A robot has four ducted thrusters, two on swinging links and two upright inside its frame. One saddle design should give every duct a flat mounting face. Distances v run along the duct from its mouth, u across it, in mm.

- Duct: 146 outside, with M4 threads in one line at v = 22, 44, 66 and 88.
- Upright ducts: a saddle on each side, between frame plates 164 apart. The plates have M4 clearance holes at u = ±16, v = 50 and 70. The thruster is lowered in, mouth first, until its saddles rest on 4 mm pins that stand 4 mm out of the plates.
- Swinging ducts: one saddle underneath. An M6 pivot pin at u = 14 inboard, v = 36, takes up to 165 N in a knock. A foot block is held by M4 screws at u = 16 outboard, v = 50 and 70.
- Port and starboard alike; 120 a year, in oil.

The frame's 164 mm, less 0.2 mm of play, fixes the flat at 81.9 mm from the duct's axis, which leaves 8.9 mm over the duct's back. The same height then serves under the swinging ducts.

I mill it from 6061-T6: a block 76 mm wide and 98 long, hollowed to the duct's 73 mm radius, with flanks at 45° down from a flat 40.2 mm wide. Four countersunk M4 screws hold it to the duct, their heads below the flat so that a frame plate can lie on it.

All threads are made in mirrored pairs, M6 at u = ±14 and M4 at u = ±16. The unused ones cost seconds, and in return one part fits port, starboard and both upright ducts. At u = 14 the block is 10 mm thick, a good length of thread for an M6 pin with 165 N on it.

A 1 mm chamfer on the leading edge guides the saddle in between the plates, and its plain end face then stands on the pins.

With flats at 82 mm, an upright duct with its two saddles would measure 2 x 82 = 164 mm over them, the whole gap between the plates, so it would have no play and could jam on its way down. At 81.9 mm it measures 2 x 81.9 = 163.8 mm. That gives 0.2 mm of play, which the plates' M4 screws then draw shut.

The model, in OpenSCAD:

```openscad
// Low saddle.

$fn = 96;

SIDES = [1, -1];  // port, starboard
CLEAR_4 = 4.5;
SINK = 2.24;  // head of an ISO 10642 screw, in diameters
CHEEK_IN = 82;
DUCT_D = 146;
PAD_SCREW_Z = [22, 44, 66, 88];
SADDLE_HALF = 38;
SADDLE_APEX = 102;
SADDLE_PLAY = 0.2;  // of an upright duct with its two saddles, between the frame plates
LOW_SADDLE_R = CHEEK_IN - SADDLE_PLAY / 2;
LOW_SADDLE_L = 98;
SADDLE_LEAD = 1;
PIVOT = [-14, 36];
FOOT_U = 16;
FOOT_V = 60;
FOOT_SCREW_V = 10;
eps = 0.01;

// The points and their mirror images, with the first coordinate negated.
function both(points) = [for (p = points, side = SIDES) [side * p[0], p[1]]];

// A symmetric outline from its one half.
function closed(half) = concat(
    half,
    [for (i = [len(half) - 1 : -1 : 0]) [-half[i][0], half[i][1]]]
);

// Holes go down from z = 0.
module drilled(places, d, depth) {
    for (p = places)
        translate([p[0], p[1], -depth])
            cylinder(d = d, h = depth + eps);
}

module countersunk(places, d, clear, depth) {
    drilled(places, clear, depth);
    sink = (SINK - 1) * d / 2;
    for (p = places)
        translate([p[0], p[1], -sink])
            cylinder(r1 = d / 2, r2 = SINK * d / 2 + eps, h = sink + eps);
}

FOOT_SCREWS = [for (side = SIDES) [FOOT_U, FOOT_V + side * FOOT_SCREW_V]];

// Lies on the duct, which runs along y; its flat is at z = height.
module saddle(height, length) {
    edge = SADDLE_APEX - SADDLE_HALF;
    translate([0, length, 0])
        rotate([90, 0, 0])
            linear_extrude(length)
                difference() {
                    polygon(closed([
                        [SADDLE_APEX - height, height],
                        [SADDLE_HALF, edge],
                        [SADDLE_HALF, 0]
                    ]));
                    circle(d = DUCT_D, $fn = 720);
                }
}

// leads it in between the frame plates
module lead_in() {
    rotate([90, 0, 90])
        linear_extrude(2 * SADDLE_HALF + 2, center = true)
            polygon([
                [-eps, -SADDLE_LEAD - eps],
                [SADDLE_LEAD + eps, eps],
                [-eps, eps]
            ]);
}

difference() {
    saddle(LOW_SADDLE_R, LOW_SADDLE_L);
    translate([0, 0, LOW_SADDLE_R]) {
        lead_in();
        countersunk([for (v = PAD_SCREW_Z) [0, v]], 4, CLEAR_4, LOW_SADDLE_R);
        drilled(both([PIVOT]), 6, 20);
        drilled(both(FOOT_SCREWS), 4, 20);
    }
}
```
